One upright piece at the back of a tool cabinet must lock four drawers at once, driven by a crank. Heights count from the crank's axis, depths forward from the back panel. The crank pin, 6 mm thick on a 15 mm radius, is straight from 20 to 34 mm depth; the key turns it from 10° left of top to 80° right. The piece slides on three 8 mm bushes at heights of −40, −245 and −450 mm, 32 mm right of the axis and 8.5 mm deep, with 3 mm between their shoulders. Each drawer's back has a level flange with a window 10 mm wide, centred 32 mm right of the axis, from 24 to 47 mm deep; the flanges are at −44, −125, −287 and −449 mm. A drawer 4 mm short of home must lock, and one pushed in later must latch. A locked drawer may be tugged with 200 N. The worktop is 24 mm above the axis. Yearly volume: 2,000.

A flat bar with a hook for each drawer does this in one piece. It is mild steel S235, 2.5 mm thick to run between the bushes' shoulders, laser cut, folded once and zinc plated.

The crank drops by 15 × (cos 10° − cos 80°) = 12.2 mm. The hooks start 3 mm above the flanges and end 9.2 mm inside the windows. Their upright faces leave the 4 mm for a drawer not quite home, and their noses slope at 30°, so a drawer pushed in lifts the bar.

A fork folded across the top takes the pin in a 6.4 mm slot and is pushed down for about half the stroke, so a blocked hook stalls the key; weight does the rest. Where the locked pin stands, a relief 7.6 mm wide lets the bar rise and latch.

A 200 N tug between two bushes gives 200 × 120 × 85 / 205 = 10 N·m, or 106 MPa in the 15 mm width. Beside the 8.4 mm guide slots only 3.3 mm strips remain; a pull test must prove them.

The model, in CadQuery:

```python
"""Lock bar. A hook stands over each drawer's window. The crank drives the fork at its head both ways, so the key stalls if a hook
lands on a drawer that is ajar. Once locked the crank stands over a relief: a drawer pushed home lifts the bar by its ramp, and latches.
Drawn unlocked, where it stands in the cabinet: z counts up from the ground, and the crank's axis is at x = 0, z = 875;
y counts toward the rear, and the inner face of the back panel is at y = 228.4."""

from math import cos, radians, sin, tan
import cadquery as cq

T = 0.8
PLATE_T = 2.5
GAP = 3  # round door and drawer fronts
FRONT = -230
BACK = 230
CASTOR_H, SILL, RAIL, UNIT = 170, 30, 48, 81
Z_FLOOR = CASTOR_H + SILL
Z_RAIL = Z_FLOOR + 8 * UNIT + GAP
Z_TOP = Z_RAIL + RAIL
Y_BACK = BACK - 2 * T  # inner face of the back
DRAWERS = [(1, 168, 127), (2, 233, 147), (2, 298, 120), (3, 349, 150)]
Z_DRAWERS = [Z_RAIL - UNIT * sum(d[0] for d in DRAWERS[:i + 1]) for i in range(4)]
TRAY_DOWN = 2
TRAY_L = 439
STRIKER_DOWN = 15
BUSH_D = 8
LOCK_TURN = 90
Z_LOCK = Z_TOP - RAIL / 2
ROD_D = 6
CRANK = 15
PAST_CENTRE = 10
X_BAR, BAR_W, Z_BAR = 31, 15, 400
Y_BAR = Y_BACK - 1 - BAR_W / 2
Z_BAR_SCREWS = (425, 630, 835)
BAR_SLOT, OVERTRAVEL = BUSH_D + 0.4, 2
Z_FORK = Z_LOCK + CRANK * cos(radians(PAST_CENTRE)) + ROD_D / 2  # the edge that lies on the crank
X_LOCKED = CRANK * sin(radians(LOCK_TURN - PAST_CENTRE))  # where the crank stands when locked
X_FORK, Y_FORK, FORK_ARM, FORK_FOOT, FORK_PLAY, RELIEF_PLAY = -8, 199, 3.5, 8, 0.4, 0.8
STROKE = CRANK * (cos(radians(PAST_CENTRE)) - cos(radians(LOCK_TURN - PAST_CENTRE)))
WINDOW_LAND = 4.5
TOOTH, TOOTH_TIP, TOOTH_PLAY, HOOK_H, RAMP_H, RAMP_ANGLE = 11, 1, 4, 21, 13, 30


def front_height(units):
    return units * UNIT - GAP


def striker_height(units):
    return front_height(units) - TRAY_DOWN - STRIKER_DOWN


x, front, rear = X_BAR + PLATE_T, Y_BAR - BAR_W / 2, Y_BAR + BAR_W / 2
y = FRONT + TRAY_L - WINDOW_LAND - TOOTH_PLAY  # the tooth's rear face
nose = y - TOOTH_TIP - RAMP_H / tan(radians(RAMP_ANGLE))
mouth = ROD_D + FORK_PLAY

# fork, folded from the plate
z_foot = Z_FORK - mouth - STROKE - FORK_FOOT
bend = 2 * PLATE_T  # outer radius
fork = (
    cq.Workplane("XY", origin=(0, 0, z_foot))
    .moveTo(X_FORK, Y_FORK)
    .lineTo(x - bend, Y_FORK)
    .tangentArcPoint((x, Y_FORK + bend), relative=False)
    .lineTo(x, rear)
    .lineTo(X_BAR, rear)
    .lineTo(X_BAR, Y_FORK + bend)
    .tangentArcPoint((x - bend, Y_FORK + PLATE_T), relative=False)
    .lineTo(X_FORK, Y_FORK + PLATE_T)
    .close()
    .extrude(Z_FORK + FORK_ARM - z_foot)
)

# mouth for the crank, and the relief below its locked place
opening = (
    cq.Workplane("XZ", origin=(X_LOCKED, Y_FORK, Z_FORK))
    .moveTo(-CRANK, -mouth / 2)
    .rect(2 * CRANK, mouth)
    .extrude(-PLATE_T)
    .moveTo(0, -(mouth + STROKE) / 2)
    .rect(ROD_D + 2 * RELIEF_PLAY, mouth + STROKE)
    .extrude(-PLATE_T)
)
fork = fork.cut(opening)

# bar with its screw slots
bar = (
    cq.Workplane("YZ", origin=(X_BAR, Y_BAR, 0))
    .moveTo(0, (Z_BAR + Z_FORK) / 2)
    .rect(BAR_W, Z_FORK - Z_BAR)
    .pushPoints([(0, z + STROKE / 2) for z in Z_BAR_SCREWS])
    .slot2D(STROKE + 2 * OVERTRAVEL + BAR_SLOT, BAR_SLOT, 90)
    .extrude(PLATE_T)
)

# hooks
for z, d in zip(Z_DRAWERS, DRAWERS):
    hook = (
        cq.Workplane("YZ", origin=(X_BAR, 0, z + striker_height(d[0]) + GAP))
        .polyline([(front, TOOTH), (front, HOOK_H), (nose, HOOK_H), (nose, RAMP_H), (y - TOOTH_TIP, 0), (y, 0), (y, TOOTH)])
        .close()
        .extrude(PLATE_T)
    )
    bar = bar.union(hook)

result = bar.union(fork)
```
